Between the side rails of a sweeping robot, whose inner faces are 589 mm apart, a cross member has to hold the front half of both wheel drives and one end of a scanner's shelf. From the middle plane, each drive's bracket is bolted on from below with M6 at 180 and 205 mm on either side, and the shelf with M5 at 25 mm on either side; the wheel itself stands 270 mm out, and a hard knock on it sends 250 N up into this member. The rails are 25 mm high and the joints must end flush with them; 20 are needed a year, for dusty building sites.

The knock acts 24.5 mm from the rail, so nearly all of it, 240 N, goes into the near joint. With the ends taken as hinged, the moment at the outer bolt is 240 × (294.5 − 205) = 21 N m.

Steel tube of 25 × 25 × 2 ends flush with the rails. A 9 mm hole in its lower wall leaves a section modulus of about 920 mm³, so the stress there is 23 MPa, of 235.

The piece is sawn square to 589 mm, drilled, and welded between the rails. Its six holes are all in the underside: four of 9 mm for M6 rivet nuts and two of 7 mm for M5. Brackets and shelf therefore go on and come off from below, and the top wall stays whole.

CAD program (CadQuery, mm):

```python
"""Front tube."""

import cadquery as cq

SIDES = (-1, 1)  # right, left


def twin(*points):
    """The points on the right side, then the same on the left."""
    return [(x, side * y) for side in SIDES for x, y in points]


RIVET_NUT_D = {3: 5, 4: 6, 5: 7, 6: 9}
SIDE = 325
DECK_Z = 250
SKIN = 1.5
INSIDE = SIDE - SKIN
TUBE, TUBE_WALL, TUBE_R = 25, 2, 3
HALF = TUBE / 2
HANGER_Y = INSIDE - HALF
RAIL_Y = HANGER_Y - 4
RAIL_TOP = DECK_Z - SKIN
RAIL_Z, RAIL_UNDER, SPAN = RAIL_TOP - HALF, RAIL_TOP - TUBE, 2 * RAIL_Y - TUBE
AXLE_X = 620
DRIVE_Y = 150
BRACKET_BOLTS = (30, 55)
CROSS_X = AXLE_X + 95
SHELF_SCREWS = twin((CROSS_X, 25))
DRIVE_BOLTS = twin(*[(CROSS_X, DRIVE_Y + y) for y in BRACKET_BOLTS])


def drill(points, diameter, depth=6):
    return cq.Workplane("XY", origin=(0, 0, RAIL_UNDER)).pushPoints(points).circle(diameter / 2).extrude(depth)


def along_y(size, radius):
    """A rounded square bar across the span."""
    return (
        cq.Workplane("XZ", origin=(CROSS_X, 0, RAIL_Z))
        .rect(size, size)
        .extrude(SPAN / 2, both=True)
        .edges("|Y")
        .fillet(radius)
    )


result = (
    along_y(TUBE, TUBE_R)
    .cut(along_y(TUBE - 2 * TUBE_WALL, TUBE_R - TUBE_WALL))
    .cut(drill(DRIVE_BOLTS, RIVET_NUT_D[6]))
    .cut(drill(SHELF_SCREWS, RIVET_NUT_D[5]))
)
```
